Two teat brushes must turn against each other at the same speed, 230 rpm, with their shafts 72 mm apart. A motor drives one shaft; a pair of equal gears turns the other. Design that gear.

It sits on a 12 mm shaft in a pocket 80 mm in diameter and 20 mm deep. The datum is the pocket's floor. In the motor's pocket the heads of four M4 screws stand on it, 7 mm wide and 4 mm high, on a 44 mm circle round the shaft. The shaft has a 4 mm cross hole at z 5. A 6001 bearing lies beyond each end of the pocket. The bearings are pressed onto the shaft against the gear's ends, and the shaft should keep about 0.2 mm of end float. Only their inner rings, 17 mm outside, may be touched. The motor is limited to 4 N m. The case is sealed, and the gears should run quietly next to a cow. 600 a year.

Equal gears at 72 mm centres fit module 2 with 36 teeth. The tips measure 76 mm across and clear the pocket by 2 mm. Greased acetal runs quietly, and 600 a year are turned from rod and hobbed without a mould. Dry, acetal on acetal squeaks and wears, so both gears must be greased before the lid closes the case.

At 4 N m the tooth force is 4 / 0.036 = 111 N. On teeth 10 mm wide that bends the root with about 15 MPa, little for acetal.

The bore is 12.1 mm, so the gear slides on, and a 4 mm pin through a 28 mm hub drives it. The teeth start at z 9, so the pin at z 5 passes clear below them. It presses on the hub with about 6 MPa. The teeth pass 5 mm above the motor's screw heads, and the hub turns 4.5 mm inside their ring.

The ends are 16 mm noses that touch only the inner rings; the hub stands 0.9 mm back from the rest. Over the noses the gear measures 19.8 mm, which leaves the 0.2 mm of float. Each gear's teeth are thinned by 0.15 mm, for 0.3 mm of backlash in the pair.

The part in build123d (millimetres):

```python
"""Brush gear; the pocket's floor lies on z = 16."""

import math
from build123d import *

XP = (1, 0, 0)
UP = (0, 0, 1)
LOW = (Align.CENTER, Align.CENTER, Align.MIN)
CASE = (166, 100, 36)
MODULE, GEAR_TEETH, BACKLASH, GEAR_Z, GEAR_PIN_Z = 2, 36, 0.3, (17, 25, 35), 21  # gears
POCKET_Z = 16
GEAR_HUB = [(6.05, POCKET_Z + 0.1), (8, POCKET_Z + 0.1), (8, GEAR_Z[0]), (14, GEAR_Z[0]), (14, GEAR_Z[2]), (8, GEAR_Z[2]), (8, CASE[2] - 0.1), (6.05, CASE[2] - 0.1)]


def facing(point, z=UP, x=None):
    return Location(Plane(origin=point, x_dir=x, z_dir=z))


def polar(r, degrees):
    return r * math.cos(math.radians(degrees)), r * math.sin(math.radians(degrees))


def boss(points, way, d, length, mode=Mode.ADD):
    with Locations(*[facing(p, way) for p in points]):
        Cylinder(d / 2, length, align=LOW, mode=mode)


def bore(points, way, d, depth):
    boss(points, way, d, depth, Mode.SUBTRACT)


def outline(points):
    return Face(Wire.make_polygon([(*p, 0) for p in points]))


def turned(profile):
    """Revolves (radius, z) corners about z."""
    revolve(Plane.XZ * outline(profile), Axis.Z)


def involute_wheel(module, teeth, backlash):
    pitch = module * teeth / 2
    base, root, tip = pitch * math.cos(math.radians(20)), pitch - 1.25 * module, pitch + module

    def half_angle(r):
        roll = math.acos(base / max(r, base))
        return math.degrees((math.pi * module / 2 - backlash) / (2 * pitch) + math.tan(math.radians(20)) - math.radians(20) - math.tan(roll) + roll)
    edges, step = [], 360 / teeth
    for k in range(teeth):
        rise, fall, after = [[polar(r, middle * step + side * half_angle(r)) for r in (root, pitch, tip)] for middle, side in ((k, -1), (k, 1), (k + 1, -1))]
        edges += [Edge.make_three_point_arc(*rise), Edge.make_three_point_arc(rise[2], polar(tip, k * step), fall[2]), Edge.make_three_point_arc(*fall[::-1]), Edge.make_line(fall[0], after[0])]
    return Face(Wire(edges))


with BuildPart() as part:
    extrude(Plane.XY.offset(GEAR_Z[1]) * involute_wheel(MODULE, GEAR_TEETH, BACKLASH / 2), amount=GEAR_Z[2] - GEAR_Z[1], dir=UP)
    turned(GEAR_HUB)
    bore([(0, 0, POCKET_Z)], UP, 2 * GEAR_HUB[0][0], CASE[2])
    bore([(-14, 0, GEAR_PIN_Z)], XP, 4, 28)

result = part.part
```
